- The thumb presses this button to pipette, and fingers turn it to set the volume. Users pull it off by hand, with 5 to 20 N, to calibrate.
- Datum: the shoulder of the steel rod it sits on. Below it the rod is 3.45 mm round, above it 2.5 mm square for 13.5 mm. A nick, 1.8 mm across and 1.2 mm long, ends 1.5 mm below the tip.
- Below, an 8.5 mm tube surrounds the rod and comes up to 1.7 mm under the datum.
- The button passes through a lock knob with a bore of 12.9 mm, narrowing to 12.4 mm. The knob's mouth lies 16.1 mm under the datum at the highest position; its wings reach 11 mm above the datum at the lowest.
- A label cap, 16.8 mm across, closes the top.
- 35 N push, 25 N mm turning. Wiped with isopropanol. 30,000 a year.

Cored from both ends, the button keeps even walls and moulds without sink marks. The material is PC-ABS.

- A web with a 2.56 mm square hole sits on the rod's shoulder. It takes the push at about 12 MPa, and the square takes the turning torque.
- Two fingers, 6.5 mm long and under 1 mm thick, click into the nick. Each bends 0.3 mm to pass the square, a strain of about 1%. The pull-off force is estimated at 11 N and needs testing. The mould's square pin reaches up to the barbs, so they are no undercut.
- The stem tapers from 12.4 to 11.9 mm outside and is 9 mm inside, to slide between knob and tube. It ends 17.8 mm below the datum, so it still stands 1.7 mm inside the knob at the highest position and leaves no gap for dirt.
- The head is 21 mm across with 24 notches for turning. Its rim stays 1.7 mm above the wings at the lowest position.
- A recess in the top takes the cap.

CAD program (build123d, mm):

```python
"""Plunger button. z = 0 is the lower edge of the toothed rim. It sits on the rod's square, and two fingers click into the nick: it pulls off by hand for calibrating."""

from build123d import *

LEAD = 0.8
SETTING = 5
LIFT = SETTING * LEAD
SEAT_Z = 16.5
STOP_FLANGE = 2
STOP_DROP = 4.5
STOP_H = 9
PULL_T = 2
PULL_GAP = 0.8
SCREW_D = 8.5
SCREW_L = 60
PLUG_L = 9
ROD_NOSE = 47
SQUARE = 2.5
SQUARE_L = 13.5
SQUARE_HUB = 5.5
NICK_D = 1.8
NICK_DROP = 1.5
FINGER_TIP = 1.7
STOP_Z = SEAT_Z - STOP_FLANGE
HOLDER_Z = STOP_Z - STOP_DROP
ZERO_Z = HOLDER_Z + STOP_H
PULL_Z = ZERO_Z + LIFT
HEX_Z = PULL_Z + PULL_T
SCREW_Z = HEX_Z + PULL_GAP
PLUG_Z = SCREW_Z + SCREW_L - PLUG_L - 1
HEAD_Z, HEAD_R, HEAD_H, HEAD_TEETH, BUTTON_R, BUTTON_L, CAP_R = 122, 10.5, 3.6, 24, 6.2, 30.5, 8.5
WEB_Z, SQUARE_HOLE = PLUG_Z + ROD_NOSE - SQUARE_L - HEAD_Z, SQUARE + 0.06
BASE = (Align.CENTER, Align.CENTER, Align.MIN)


def finger_outline():
    """The button's square hole, and the fingers that taper above it, seen along x."""
    half = [(SQUARE_HOLE / 2, WEB_Z), (SQUARE_HOLE / 2, WEB_Z + SQUARE_HUB), (FINGER_TIP / 2, WEB_Z + SQUARE_L)]
    return Face(Wire.make_polygon([(0, side * y, z) for side in (1, -1) for y, z in half[::side]]))


web, root, nick = WEB_Z, WEB_Z + SQUARE_HUB, WEB_Z + SQUARE_L - NICK_DROP
inner, flat, barb = SCREW_D / 2 + 0.25, SQUARE_HOLE / 2, NICK_D / 2 + 0.05
with BuildPart() as button:
    with BuildSketch(Plane.XZ):
        with BuildLine():
            Polyline((BUTTON_R, -6.5), (BUTTON_R - 0.23, -BUTTON_L), (inner + 0.17, -BUTTON_L), (inner, web), (0, web),
                     (0, root), (3, root), (3.1, web + 1.4), (inner, web + 1.4), (inner + 0.1, -6.3))
            TangentArc((inner + 0.1, -6.3), (CAP_R - 1, 0.2), tangent=(0.01, 1))
            Polyline((CAP_R - 1, 0.2), (CAP_R - 0.9, 1.6), (CAP_R, 1.6), (CAP_R, HEAD_H + 0.4), (HEAD_R - 0.8, HEAD_H + 0.4), (HEAD_R - 0.05, HEAD_H - 0.3), (HEAD_R, 0), (HEAD_R - 0.7, 0))
            TangentArc((BUTTON_R, -6.5), (HEAD_R - 0.7, 0), tangent=(0.01, 1))
        make_face()
    revolve(axis=Axis.Z)
    with Locations((0, 0, web)):
        Box(SQUARE_HOLE, SQUARE_HOLE, SQUARE_HUB, align=BASE, mode=Mode.SUBTRACT)
    with BuildPart():
        with BuildSketch(Plane.XZ):
            Polygon((flat, root), (flat + 0.95, root), (flat + 0.8, nick + 0.02), (flat, nick + 0.02), (barb, nick - 0.18), (barb, nick - 0.45), (flat, nick - 1.05), align=None)
            mirror(about=Plane.YZ)
        extrude(amount=flat, both=True)
        extrude(finger_outline(), SQUARE, both=True, mode=Mode.INTERSECT)
    with PolarLocations(HEAD_R + 0.3, HEAD_TEETH, 180 / HEAD_TEETH):
        Cone(0.8, 0.86, HEAD_H + 1, align=BASE, mode=Mode.SUBTRACT)

result = button.part
```
